Two of these turn inside a round cooking pot and keep 3 kg of food from sticking. Heights count from the pot's inner floor, radii from its axis.

- Pot: inner radius 172 mm, depth 300 mm, with a 118 mm radius between floor and wall. Its wall may lie 1.5 mm off its true place.
- Hub: 44 mm in diameter, from 13 to 39 mm up. The blade is joined to its side.
- Below the hub sits a fixing block, 48 mm in diameter and 12 mm high, which the blade must clear.
- Sweep floor and wall to at least 260 mm up.
- 15 to 75 rpm. If food jams one tip, the drive's full 16 N m acts there.
- The pot reaches 300 C.
- 800 a year.

The jammed tip decides the thickness. It stands 168 mm from the axis, so 16 N m becomes 95 N. At the root, 146 mm inward and about 244 mm lower, that force bends and twists the blade.

With a root of 24 x 7.9 mm, bending gives 55 MPa and twist about 57 MPa in shear, together some 115 MPa. At 300 C, 304 yields near 130. The next gauge down, 6.35 mm, would see about 170 and stay bent.

The outline is laser cut from flat 304 plate. It leaves the hub 2 mm above the fixing block, drops to the floor, and follows floor, belly and wall at 4 mm, more than the pot's error. It narrows to 18 mm at the tip, where the moment has gone, and ends 270 mm up with rounded corners.

The part in CadQuery (millimetres):

```python
"""Rod blade. z runs up the pot's axis, and z = 0 lies 110.1 mm above the pot's inner floor."""

import cadquery as cq

SHEET = 1.9
BAR = 7.94
POT_R = 174
POT_MOUTH = 190
POT_BOTTOM = -112
POT_BELLY = 120
HUB_D = 44
HUB_Z = (-97, -71)
BLADE_GAP = 4
BLADE_ROOT = 24
BLADE_TIP = 18

gap, tip, hub = SHEET + BLADE_GAP, POT_MOUTH - 30, sum(HUB_Z) / 2
hub_lo, hub_hi = hub - BLADE_ROOT / 2, hub + BLADE_ROOT / 2
edge, floor, belly, root = POT_R - gap, POT_BOTTOM + gap, POT_BELLY - gap, HUB_D / 2
inner = (edge - BLADE_ROOT - 3, floor + BLADE_ROOT)

points = [
    (root, hub_lo),
    (root + 5, hub_lo),
    (root + 16, floor),
    (edge, floor),
    (edge, tip),
    (edge - BLADE_TIP, tip),
    inner,
    (root + 28, floor + BLADE_ROOT),
    (root + 14, hub_hi),
    (root, hub_hi),
]

profile = (
    cq.Sketch()
    .polygon(points + points[:1])
    .vertices(cq.selectors.NearestToPointSelector((*inner, 0)))
    .fillet(belly - BLADE_ROOT - 3)
    .reset()
    .vertices(cq.selectors.NearestToPointSelector((edge, floor, 0)))
    .fillet(belly)
    .reset()
    .vertices(">Y")
    .fillet(6)
    .reset()
)

result = cq.Workplane("XZ").placeSketch(profile).extrude(BAR / 2, both=True)
```
